- Covers the cable entry behind a robot arm's base, and carries the plate with the arm's plugs.
- Datum: the base's rear wall for depth, its foot for height, its middle for width.
- The wall has M4 threads at 69 either side, at heights 32, 104 and 176, and a cable window 100 wide, from 30 to 106 high.
- A 100 x 44 circuit board stands on the wall, centred at height 134. Its battery must be changed without unplugging the arm.
- The plug plate is 116 x 88 x 2, centred at height 73. It has M3 screws 52 either side, at 35 and 111. Plugs and cable bends need 70 mm behind it. The plugs' backs and flange screws, the hose nuts and the earth stud's washer there reach 45 either side, from 31 to 102 high.
- The battery lid is 60 x 108 x 2, with M3 screws 94 apart.
- The shoulder turns above height 220.
- A tripped-over cable pulls 200 N, 42 mm out from the box.
- 100 a year, indoors.

The box needs a hollow body, a sloping hatch and thick spots for threads, and only 100 are made a year. It is printed in PA12 without a tool.

It is 124 wide and 86 deep, with 78 mm clear inside for plugs and cable bends. A 4 mm flange with six holes meets the base. Side, top and bottom walls are 3 mm.

The rear wall is 8 mm, because it holds four M3 threaded inserts 5 mm long. A 200 N pull on the cable is a moment of 200 x 42 = 8.4 N m. Over the 76 mm between upper and lower screws that is about 55 N on each insert.

The upper rear corner is cut to a slope with a 50 x 80 opening. It faces up and back toward a person's hand, so the battery can be reached with the plugs still in. Small bosses beside it take the lid's inserts.

The model, in OpenSCAD:

```openscad
// Connector box. x = 0 is the arm's upright first axis, 117 ahead of the base's rear wall, and the box reaches toward -x; y = 0 is the base's middle, z = 0 its foot.

$fn = 96;
eps = 0.1;

BASE_REAR = -117;
BOX_REAR = -203;
BOX_WIDTH = 124;
BOX_LEVELS = [26, 122, 180];  // underside, foot and head of the slope
under = BOX_LEVELS[0];
knee = BOX_LEVELS[1];
head = BOX_LEVELS[2];
EDGE = 3;  // rounding of the outer edges
WALL = 3;
REAR_WALL = 8;

FLANGE = 4;
BOX_SCREWS = concat(corners(69, 72, [0, 104]), [[69, 104], [-69, 104]]);
BOX_SCREW_HOLE = 4.5;

SOCKET_PLATE_AT = [0, 73];
SOCKET_SCREWS = corners(52, 38, SOCKET_PLATE_AT);
SOCKET_SCREW_HOLE = 4;

BOX_SLOPE = [[BOX_REAR, knee], [BASE_REAR - 24, head]];  // x, z
slope_mid = (BOX_SLOPE[0] + BOX_SLOPE[1]) / 2;
slope_run = BOX_SLOPE[1] - BOX_SLOPE[0];
slope_angle = atan2(slope_run[1], slope_run[0]);

BATTERY_OPENING = [50, 80];
BATTERY_SCREWS = [[0, 47], [0, -47]];
BATTERY_BOSS = 9;
BATTERY_SCREW_HOLE = 4;
BATTERY_DEPTH = 7;

function corners(u, v, about = [0, 0]) =
    [for (s = [[1, 1], [-1, 1], [-1, -1], [1, -1]]) about + [s[0] * u, s[1] * v]];

module oblong(u, v, corner) {
    offset(r = corner) square([u - 2 * corner, v - 2 * corner], center = true);
}

// A sketch (y, z) drawn along x from start to end.
module prism_x(start, end) {
    translate([start, 0, 0]) rotate([90, 0, 90]) linear_extrude(end - start) children();
}

// On the slope's middle: x up the slope, z outward.
module battery_lid_at() {
    translate([slope_mid[0], 0, slope_mid[1]]) rotate([0, -slope_angle, 0]) children();
}

// The outer body, rounded everywhere but at its open front.
module body() {
    centres = [
        [BOX_REAR + EDGE, under + EDGE],
        [BOX_REAR + EDGE, knee - EDGE * tan(45 - slope_angle / 2)],
        [BOX_SLOPE[1][0] + EDGE * tan(slope_angle / 2), head - EDGE]
    ];
    hull() {
        for (c = centres, side = [-1, 1])
            translate([c[0], side * (BOX_WIDTH / 2 - EDGE), c[1]]) sphere(r = EDGE);
        prism_x(BASE_REAR - FLANGE, BASE_REAR)
            translate([0, (under + head) / 2]) oblong(BOX_WIDTH, head - under, EDGE);
    }
}

module flange() {
    prism_x(BASE_REAR - FLANGE, BASE_REAR)
        translate([0, 104]) oblong(150, 160, 6);
}

module cavity() {
    rotate([90, 0, 0])
        linear_extrude(BOX_WIDTH - 2 * WALL, center = true)
            polygon([
                [BASE_REAR + eps, under + WALL],
                [BOX_REAR + REAR_WALL, under + WALL],
                [BOX_REAR + REAR_WALL, knee + 3],
                [BASE_REAR - 23, head - WALL],
                [BASE_REAR + eps, head - WALL]
            ]);
}

difference() {
    union() {
        difference() {
            union() {
                body();
                flange();
            }
            cavity();
        }
        // bosses for the battery lid's screws
        battery_lid_at()
            for (at = BATTERY_SCREWS)
                translate([at[0], at[1], -BATTERY_DEPTH])
                    cylinder(d = BATTERY_BOSS, h = BATTERY_DEPTH - 1);
    }

    // socket plate's opening
    prism_x(BOX_REAR - eps, BOX_REAR + REAR_WALL + 1)
        translate([0, 70]) oblong(92, 80, 4);

    // battery opening and its screw holes
    battery_lid_at()
        translate([0, 0, -BATTERY_DEPTH - eps])
            linear_extrude(BATTERY_DEPTH + 2 * eps) {
                oblong(BATTERY_OPENING[0], BATTERY_OPENING[1], 5);
                for (at = BATTERY_SCREWS) translate(at) circle(d = BATTERY_SCREW_HOLE);
            }

    prism_x(BASE_REAR - FLANGE - eps, BASE_REAR + 0.5)
        for (at = BOX_SCREWS) translate(at) circle(d = BOX_SCREW_HOLE);

    prism_x(BOX_REAR - eps, BOX_REAR + REAR_WALL + 1)
        for (at = SOCKET_SCREWS) translate(at) circle(d = SOCKET_SCREW_HOLE);
}
```
